Please design the fixed centre of a rotary table, on which customers mount standing tools. It sits on a hollow iron post, 89.9 mm outside and 56 inside, and holds the dial down. Measure heights from the post's top.

The post has four M8 threads on a 74 circle at 45°, and two 8 mm dowels on the same circle at 0° and 180°. A thrust bearing, 90 x 120, ends 5 below the post's top; our part must press on it with a set preload. A lip seal for a 120 shaft turns with the dial, from 2 below to 5.5 above. The dial's face is at 6.

The tool face is at 27, with six M8 and two 8 H7 on a 110 circle, and must pass a 150 hole. Cables need 56. Loads are 18 kN down, and 10.9 kN of lift at 52.5 mm radius when the dial tilts. We build 200 a year.

Every working face here is round or flat, so I turn the flange from C45, drill it and grind it. The lower end is 120 mm across and does two jobs: its face presses on the thrust bearing, and its side is the seal's track. A 30° cone, 4 mm long, leads the lip on. Grinding the lower face to suit at assembly sets the bearing preload without shims.

Above the seal the flange widens to 148 mm, 1 mm clear all round in the 150 hole. It overhangs the dial with a 1.5 mm gap and so shields the seal.

The 90 mm recess is a loose fit on the post; the two dowels give the exact place. The lift levers the flange over the post's far edge and pulls about 7.5 kN in each of the nearest two screws, or 200 MPa in M8. Their heads are sunk 8.5 mm to leave the tool face free. That leaves only 1.75 mm between the sinks and the cable bore, less at their chamfers, which I accept, as 18.5 mm of steel lies under the heads.

The part in OpenSCAD (millimetres):

```openscad
// Centre flange. Its lower face is ground to suit at assembly, which preloads the thrust bearing.
// Heights here are from the table's underside: the post's top, the brief's zero, is at 174 (COLUMN_TOP).

$fn = 96;
eps = 0.01;

CORNERS = [45, 135, 225, 315];
HOLE_BREAK = 0.25;
PITCH = 1.25;  // M8
DOWEL = 8;
CABLE_BORE = 56;
TOP_THRUST = [90, 120, 6];
RADIAL = [90, 120, 26];
CENTRE_SEAL = [120, 140, 7.5];
TOP_THRUST_Z = 163;
COLUMN_TOP = 174;
DOWEL_DEPTH = 14;
CENTRE_D = 148;
CENTRE_TOP = 201;
CENTRE_UNDER = 181.5;
CENTRE_CIRCLE = 110;
COLUMN_CIRCLE = 74;
CENTRE_START = TOP_THRUST_Z + TOP_THRUST[2];
CENTRE_EDGE = 0.8;
CENTRE_RIM = 1.5;
LEAD_IN = 4;
CENTRE_TAP_DEPTH = 16;
M8_CLEAR = 9;
M8_SINK = 14.5;
M8_SINK_DEPTH = 8.5;

function lead_in(length) = length * tan(30);

// Top of a hole's profile, with its edge broken
function mouth(d) = [[0, eps], [d / 2 + HOLE_BREAK + eps, eps], [d / 2, -HOLE_BREAK]];

module polar(d, angles) {
    for (a = angles)
        rotate([0, 0, a]) translate([d / 2, 0, 0]) children();
}

module turned() {
    seal_r = CENTRE_SEAL[0] / 2;
    outer_r = CENTRE_D / 2;
    radial_r = RADIAL[0] / 2;
    cable_r = CABLE_BORE / 2;
    rotate_extrude($fn = 192)
        polygon([
            // outside, upwards
            [seal_r - lead_in(LEAD_IN), CENTRE_START],
            [seal_r, CENTRE_START + LEAD_IN],
            [seal_r, CENTRE_UNDER],
            [outer_r - CENTRE_EDGE, CENTRE_UNDER],
            [outer_r, CENTRE_UNDER + CENTRE_EDGE],
            [outer_r, CENTRE_TOP - CENTRE_RIM],
            [outer_r - CENTRE_RIM, CENTRE_TOP],
            // inside, downwards
            [cable_r + CENTRE_EDGE, CENTRE_TOP],
            [cable_r, CENTRE_TOP - CENTRE_EDGE],
            [cable_r, COLUMN_TOP + CENTRE_EDGE],
            [cable_r + CENTRE_EDGE, COLUMN_TOP],
            [radial_r, COLUMN_TOP],
            [radial_r, CENTRE_START + CENTRE_EDGE],
            [radial_r + CENTRE_EDGE, CENTRE_START]
        ]);
}

// Tapped or reamed hole, with the drill's run-out and point under it.
module blind_hole(d, depth, tapped = true) {
    r = tapped ? (d - PITCH) / 2 : d / 2 - 0.1;
    end = depth + (tapped ? 3 * PITCH : 1.5);
    rotate_extrude()
        polygon(concat(mouth(d), [[d / 2, -depth], [r, -depth], [r, -end], [0, -end - 0.6 * r]]));
}

module bore(d, depth) {
    rotate_extrude()
        polygon(concat(mouth(d), [[d / 2, -depth], [0, -depth]]));
}

difference() {
    turned();
    translate([0, 0, CENTRE_TOP]) {
        polar(COLUMN_CIRCLE, CORNERS) {
            bore(M8_SINK, M8_SINK_DEPTH);
            bore(M8_CLEAR, CENTRE_TOP - COLUMN_TOP + eps);
        }
        polar(COLUMN_CIRCLE, [0, 180]) bore(DOWEL, CENTRE_TOP - COLUMN_TOP + eps);
        polar(CENTRE_CIRCLE, [0:60:300]) blind_hole(8, CENTRE_TAP_DEPTH);
        polar(CENTRE_CIRCLE, [90, 270]) blind_hole(DOWEL, DOWEL_DEPTH, tapped = false);
    }
}
```
